A round rubber belt, 1.5 mm thick, takes motion from a 2.5 mm steel shaft, knurled where the pulley sits, to a toy's eyes, and this pulley drives it. The eyes should turn at 0.6 of the shaft's speed of about 100 rpm; on their own pulley the belt's centre runs on a 15 mm circle. From the shoulder on the shaft where the pulley stops, the belt's middle plane is 4.3 mm away and a fixed thrust face 6.25 mm. The pulley also limits the shaft's end play against that face. Driving the eyes takes about 3 mN m, and the belt must slip, not climb off, when a child holds an eye. 200,000 a year are needed for indoor use.

For 0.6 of the speed the belt's centre must run on 0.6 × 15 = 9 mm, so the groove's floor is 7.5 mm across. The flanges rise to 10.2 mm, 0.6 mm above the belt's centre line. The groove widens from 1.44 mm at the floor to 1.9 mm at the rim, so the belt sits on the floor between the flanks and can slip without being squeezed out.

The rim is 3.6 mm wide, and a 2.5 mm hub of 5.4 mm diameter carries it out to the belt's plane. Together they are 6.1 mm long, which leaves 0.15 mm to the thrust face as end play. The bore is 2.48 mm and grips the shaft over the whole length.

Acetal slides well on the thrust face and under a slipping belt. The part is moulded with two jaws that open sideways, because the groove cannot be drawn along the axis.

The part in CadQuery (millimetres):

```python
"""Neck pulley. z = 0 is the belt's middle plane; the hub is below, and its end at z = -4.3 stops at the shaft's shoulder."""

import cadquery as cq

tight = 0.02
shaft_d = 2.5
hub_d = 6
belt_d = 1.5
neck_pulley_d = 9
pulley_width = 3.6
pulley_hub = 2.5


def turned(profile):
    """A half section (radius, height), revolved about Z."""
    return cq.Workplane("XZ").polyline(profile).close().revolve(360, (0, 0, 0), (0, 1, 0))


d = neck_pulley_d
bore = shaft_d - tight

r, half = d / 2, pulley_width / 2
wheel = turned([
    (bore / 2, 0.1 - half - pulley_hub),
    (bore / 2 + 0.1, -half - pulley_hub),
    (hub_d / 2 - 0.3, -half - pulley_hub),
    (hub_d / 2 - 0.3, -half),
    (r + 0.6, -half),
    (r + 0.6, -0.95),
    (r - belt_d / 2, -0.72),
    (r - belt_d / 2, 0.72),
    (r + 0.6, 0.95),
    (r + 0.6, half),
    (bore / 2, half),
])

result = wheel
```
